- Holds two antennas at the tail of a small aircraft that often lands upside down.
- It is carried by two round posts, 5 across, 20 tall and 32 apart. Datum: midway between their feet, +y aft.
- Video antenna: a 4 mm stalk, 3 g, leaning 30° aft through the point y = 8.5, z = 10. Its head is about 50 mm up the stalk.
- Radio antenna: a T, 44 wide, with a 4 mm stem 5.5 long that points up. It should lie at least 12 mm behind the frame, which ends at y = 4.5.
- Both antennas must survive knocks and come out by hand for replacement.
- Volume: 2,000 a year. The price leaves little for complicated tooling.

Knocks call for something that bends and returns, so I choose TPU, injection moulded. It also grips, which saves every screw.

Two sleeves, 8 across and 15 tall, slide over the posts. Their 4.7 bores are 0.3 undersize. A bridge 9 high joins them and holds the stalk in a 3.7 seat at 30°.

A slanted hole would normally need a slide in the mould. Here the seat is split at its middle: behind it the seat opens upward, and ahead of it downward. The two mould halves form it between them and shut on each other at 4°.

A tongue 5 thick reaches aft and takes the T antenna's stem from below, in a 3.7 hole at y = 18.3. The 2 mm antenna rod then lies almost 13 mm behind the frame.

The model, in FreeCAD:

```python
"""Antenna holder. Two sleeves that grip the tail standoffs, and a bridge with the stalk's slanted seat, and a tongue that holds the T antenna.

The posts stand at y = 75.5 here, so the brief's y = 0 is y = 75.5; z = 0 is at their feet. Only ANTENNA_Z counts from the frame's underside, 12 (POST_Z) below the feet.
"""

import math
import FreeCAD as App
import Part
from FreeCAD import Vector

TAIL_X = 16
TAIL_Y = 75.5
COUNTER_T = 2.5
ARM_T = 6
BOTTOM_T = 2.5
NUT_FLANGE = 1
ARM_TOP = COUNTER_T + ARM_T
DECK = ARM_TOP + BOTTOM_T
POST_Z = DECK + NUT_FLANGE
TAIL_POSTS = [(TAIL_X, TAIL_Y), (-TAIL_X, TAIL_Y)]
DRAFT = 1
SHUT_OFF = 4
ANTENNA_Y = 84
ANTENNA_Z = 22
ANTENNA_LEAN = 30
STALK_D = 4
SLEEVE_D, SLEEVE_H, BRIDGE_Z, GRIP = 8, 15, 5, 0.3  # TPU seats are smaller by GRIP than what they hold
BRIDGE_OUTLINE = [(0, 90, 0), (4, 90, 2), (4, 83, 2), (14.5, 78.3, 0), (14.5, 75.3, 0), (4, 78, 3), (0, 78, 0)]
TONGUE_OUTLINE, TONGUE_H = [(3.6, 97.5, 3), (3.6, 88.5, 0.5)], 5
DIPOLE_Y = 93.8
DIPOLE_STEM = (4, 5.5)
POST_D = 5


def rounded(corners, z, grow=0):
    """A wire at height z through corners (x, y, radius), standing off from them by grow."""
    if sum(a[0] * b[1] - b[0] * a[1] for a, b in zip(corners, corners[1:] + corners[:1])) < 0:
        corners = corners[::-1]
    bends = []
    for before, corner, after in zip(corners[-1:] + corners, corners, corners[1:] + corners[:1]):
        here = Vector(corner[0], corner[1], z)
        a = (here - Vector(before[0], before[1], z)).normalize()
        b = (Vector(after[0], after[1], z) - here).normalize()
        point = here + Vector(a.y + b.y, -a.x - b.x, 0) * (grow / (1 + a.dot(b)))
        radius = corner[2] and corner[2] + (grow if a.cross(b).z > 0 else -grow)
        half_turn = a.getAngle(b) / 2
        reach = radius * math.tan(half_turn)
        middle = point + (b - a).normalize() * (radius / math.cos(half_turn) - radius)
        bends.append((radius, point - a * reach, middle, point + b * reach))
    edges = []
    for (radius, start, middle, end), following in zip(bends, bends[1:] + bends[:1]):
        if radius:
            edges.append(Part.Arc(start, middle, end).toShape())
        edges.append(Part.LineSegment(end, following[1]).toShape())
    return Part.Wire(edges)


def drafted(corners, z0, z1, angle, grow=0):
    """A prism over an outline that narrows by angle from z0 toward z1."""
    inset = abs(z1 - z0) * math.tan(math.radians(angle))
    return Part.makeLoft([rounded(corners, z0, grow), rounded(corners, z1, grow - inset)], True, True)


def both_sides(half):
    """The corners of a half outline, followed by their mirror images."""
    return half + [(-x, y, r) for x, y, r in reversed(half) if x]


SEAT = Vector(0, ANTENNA_Y, ANTENNA_Z - POST_Z)
STALK_WAY = App.Placement(SEAT, App.Rotation(Vector(1, 0, 0), -ANTENNA_LEAN))
SEAT_PARTING = App.Placement(SEAT, App.Rotation(Vector(1, 0, 0), SHUT_OFF - 90))


def stalk_room(side):
    """Half of the slanted seat: open upward behind its middle (1), open downward ahead of it (-1), so that it needs no slide."""
    r = (STALK_D - GRIP) / 2
    arc = Part.Arc(Vector(r, 0, -25), Vector(0, side * r, -25), Vector(-r, 0, -25)).toShape()
    sides = Part.makePolygon([
        Vector(-r, 0, -25),
        Vector(-r, -side * 10, -25),
        Vector(r, -side * 10, -25),
        Vector(r, 0, -25),
    ])
    room = Part.Face(Part.Wire([arc] + sides.Edges)).extrude(Vector(0, 0, 50))
    half_space = Part.makeBox(80, 80, 40, Vector(-40, -40, 0 if side > 0 else -40))
    return room.transformed(STALK_WAY.toMatrix()).common(half_space.transformed(SEAT_PARTING.toMatrix()))


bridge = drafted([c for c in both_sides(BRIDGE_OUTLINE) if c[0]], BRIDGE_Z, SLEEVE_H - 1, DRAFT)
tongue = drafted(both_sides(TONGUE_OUTLINE), BRIDGE_Z, BRIDGE_Z + TONGUE_H, DRAFT)
sleeves = []
for x, y in TAIL_POSTS:
    sleeves.append(Part.makeCone(SLEEVE_D / 2, SLEEVE_D / 2 - 0.2, SLEEVE_H - BRIDGE_Z, Vector(x, y, BRIDGE_Z)))
    sleeves.append(Part.makeCone(SLEEVE_D / 2 - 0.1, SLEEVE_D / 2, BRIDGE_Z, Vector(x, y, 0)))
holder = bridge.multiFuse([tongue] + sleeves).removeSplitter()

for x, y in TAIL_POSTS:
    holder = holder.cut(Part.makeCylinder((POST_D - GRIP) / 2, SLEEVE_H + 2, Vector(x, y, -1)))
holder = holder.cut(Part.makeCylinder((DIPOLE_STEM[0] - GRIP) / 2, SLEEVE_H + 2, Vector(0, DIPOLE_Y, -1)))
holder = holder.cut(stalk_room(1))
holder = holder.cut(stalk_room(-1))

result = holder.removeSplitter()
Part.show(result)
```
